A heavy spring balancer swings on two short pins, one on each side, and this is that pin. Measured outward from the floor of its seat in the balancer, the seat is 50 mm across and 14 mm deep with an M16 thread in its floor; a shaft seal for a 55 mm running surface lies from 20 to 28 mm, and a ball bearing of 40 mm bore, whose outer ring floats sideways, from 32 to 55 mm. Each pin carries up to 20 kN across its axis while the balancer swings through less than 40°, with wash water outside the seal. We need 4,000 a year.

The bearing's middle lies 29.5 mm outside the mouth of the seat, so the pin is a short cantilever: 20,000 × 29.5 = 590 N m. At the mouth it is 49.96 mm across with a 17.5 mm hole, and the bending stress is 590,000 / 12,060 = 49 MPa. That is low for 42CrMo4.

I turn it from round bar and drill it through, because one M16 screw through the middle, with a washer 50 mm across under its head, holds both the pin and the bearing's inner ring. The screw draws the pin onto the floor of its seat. The collar starts 1 mm clear of the balancer's face, so the two cannot fight over where the pin stops.

The collar is 55 mm across for the seal and ends in a shoulder for the bearing. The pin goes in through the seal, and the cone that opens the lip rises 2.52 mm in 5 mm, from 15 to 20 mm above the floor of the seat, which is 27°. A cone 3 mm long would stand at 40°, and above 30° the lip may fold or tear. The journal is 40.02 mm, a light press fit, so the inner ring cannot creep and the pair can be assembled on the bench.

The part in build123d (millimetres):

```python
"""Pivot pin, about z, which points outward. The floor of its seat is at z = 181."""

import math
from build123d import *

PLAY, GROUND_PLAY = 0.04, 0.03  # off the diameter of a pilot up to 100 mm, and off that of a larger one
LEAD = 0.8  # lead-in chamfer
PITCH = {3: 0.5, 4: 0.7, 5: 0.8, 6: 1, 8: 1.25, 10: 1.5, 12: 1.75, 14: 2, 16: 2, 20: 1.5, 24: 3, 27: 2}
CENTRE = [(0, 0)]


def grid(half_u, half_v, about=(0, 0)):
    return [(about[0] + u * half_u, about[1] + v * half_v) for u, v in ((1, 1), (-1, 1), (-1, -1), (1, -1))]


def oblong(u0, u1, v0, v1):
    return [(u0, v0), (u1, v0), (u1, v1), (u0, v1)]


class Belt(list):
    """An outline drawn taut round circles (u, v, radius), listed anticlockwise."""


PIVOT_BEARING_AT = 213
PIVOT_BEARING = (40, 80, 23)
PIVOT_END = PIVOT_BEARING_AT + PIVOT_BEARING[2]
TRUNNION_FACE = 195
ADD = Mode.ADD
CUT = Mode.SUBTRACT


def point(axis, level, spot=(0, 0)):
    u, v = spot[:2]
    return Vector({"X": (level, u, v), "Y": (u, level, v), "Z": (u, v, level)}[axis[-1]])


def normal(way):
    return point(way, -1 if way[0] == "-" else 1)


def place(way, level, spot=(0, 0), turn=0):
    """A spot on a face, with z pointing out of the face."""
    return Plane(point(way, level, spot), point(way, 0, (1, 0)), normal(way)).location * Rot(0, 0, turn)


def places(way, level, spots, about=(0, 0)):
    return [place(way, level, spot) for spot in shifted(spots, about)]


def shifted(spots, *origins):
    return [(u + du, v + dv) for du, dv in origins for u, v in spots]


def sketch(axis, level, shape, radius=0, inset=0):
    """The face inside a Belt, or inside corners (u, v) or (u, v, own radius), drawn smaller all round by inset."""
    spots, arcs = [complex(*c[:2]) for c in shape], []
    hand = math.copysign(1, sum((a.conjugate() * b).imag for a, b in zip(spots, spots[1:] + spots[:1])))
    for k, here in enumerate(spots):
        after = (k + 1) % len(spots)
        come, go = here - spots[k - 1], spots[after] - here
        a, b = come / abs(come), go / abs(go)
        if isinstance(shape, Belt):
            s, t = (shape[k - 1][2] - shape[k][2]) / abs(come), (shape[k][2] - shape[after][2]) / abs(go)
            first, last = a * complex(s, -math.sqrt(1 - s * s)), b * complex(t, -math.sqrt(1 - t * t))
            arcs.append([here + (shape[k][2] - inset) * n for n in (first, -1j * (last - first) / abs(last - first), last)])
            continue
        bend = math.atan2((b / a).imag, (b / a).real)
        here += hand * inset * 1j * (a + b) / (1 + math.cos(bend))
        r = shape[k][2] if len(shape[k]) > 2 else radius
        r = r and max(r - inset * hand * math.copysign(1, bend), min(r, 1))
        leg = r * math.tan(abs(bend) / 2)
        arcs.append([here - a * leg, here + (b - a) / abs(b - a) * (math.hypot(r, leg) - r), here + b * leg] if r else [here])
    arcs, edges = [[point(axis, level, (p.real, p.imag)) for p in arc] for arc in arcs], []
    for arc, following in zip(arcs, arcs[1:] + arcs[:1]):
        if len(arc) == 3:
            edges.append(Edge.make_three_point_arc(*arc))
        if (following[0] - arc[-1]).length > 1e-6:
            edges.append(Edge.make_line(arc[-1], following[0]))
    return Face(Wire(edges))


def turned(axis, profile, spots=CENTRE, mode=ADD):
    """A profile of (radius, level) or (radius, level, corner radius) revolved about the axis through each spot."""
    solid = revolve(sketch("Y", 0, profile), Axis.Z, mode=Mode.PRIVATE).solid()
    add([place("+" + axis, 0, spot, 0 if axis == "Z" else 97) * solid for spot in spots], mode=mode)


def pilot_hole(cut):
    """Diameter and full depth of the drilled hole."""
    if cut.kind == "tap":
        return round(cut.d - PITCH[cut.d] + 0.01, 1), cut.depth + 3 * PITCH[cut.d]
    return (round(cut.d) - 0.2, cut.depth + 2) if cut.kind == "ream" else (cut.d, cut.depth)


def machine(cuts):
    tools = []
    for cut in cuts:
        if cut.kind == "flat":
            tool = extrude(sketch("Z", 0, grid(cut.d[0] / 2, cut.d[1] / 2), 10), cut.rise, dir=(0, 0, 1), mode=Mode.PRIVATE)
        else:
            r = cut.d / 2
            if cut.kind == "face":
                profile = oblong(cut.core / 2, r, 0, cut.rise)
            elif cut.kind == "groove":
                profile = oblong(0, r, -cut.depth, 0)
            elif cut.kind == "bore":
                profile = [(0, 0), (r + LEAD, 0), (r, -LEAD), (r, -cut.depth), (0, -cut.depth)]
            else:
                d, deep = pilot_hole(cut)
                step = [(r, -cut.depth), (d / 2, -cut.depth)] if d < cut.d else []
                profile = [(0, cut.rise), (r, cut.rise), *step, (d / 2, -deep), (0, -deep)]
            tool = revolve(sketch("Y", 0, profile), Axis.Z, mode=Mode.PRIVATE)
        tools += [at * tool.solid() for at in places(cut.way, cut.level, cut.spots)]
    add(tools, mode=CUT)


def pilot_r(d):
    return (d - (PLAY if d <= 100 else GROUND_PLAY)) / 2


# The cone up to the collar opens the seal's lip: 27 degrees, where 30 is the most
PIVOT_PIN = [(8.75, TRUNNION_FACE - 14), (24, TRUNNION_FACE - 14), (pilot_r(50), TRUNNION_FACE - 13), (pilot_r(50), TRUNNION_FACE + 1), (27.5, TRUNNION_FACE + 6), (27.5, PIVOT_BEARING_AT), (20.01, PIVOT_BEARING_AT),
             (20.01, PIVOT_END - 1), (19, PIVOT_END), (8.75, PIVOT_END)]
profile = PIVOT_PIN
cuts = ()
groove = None

with BuildPart() as part:
    turned("Z", profile)
    if groove:
        turned("Z", oblong(groove[0], groove[0] + 10, *groove[1:]), mode=CUT)
    if cuts:
        machine(cuts)

result = part.part
```
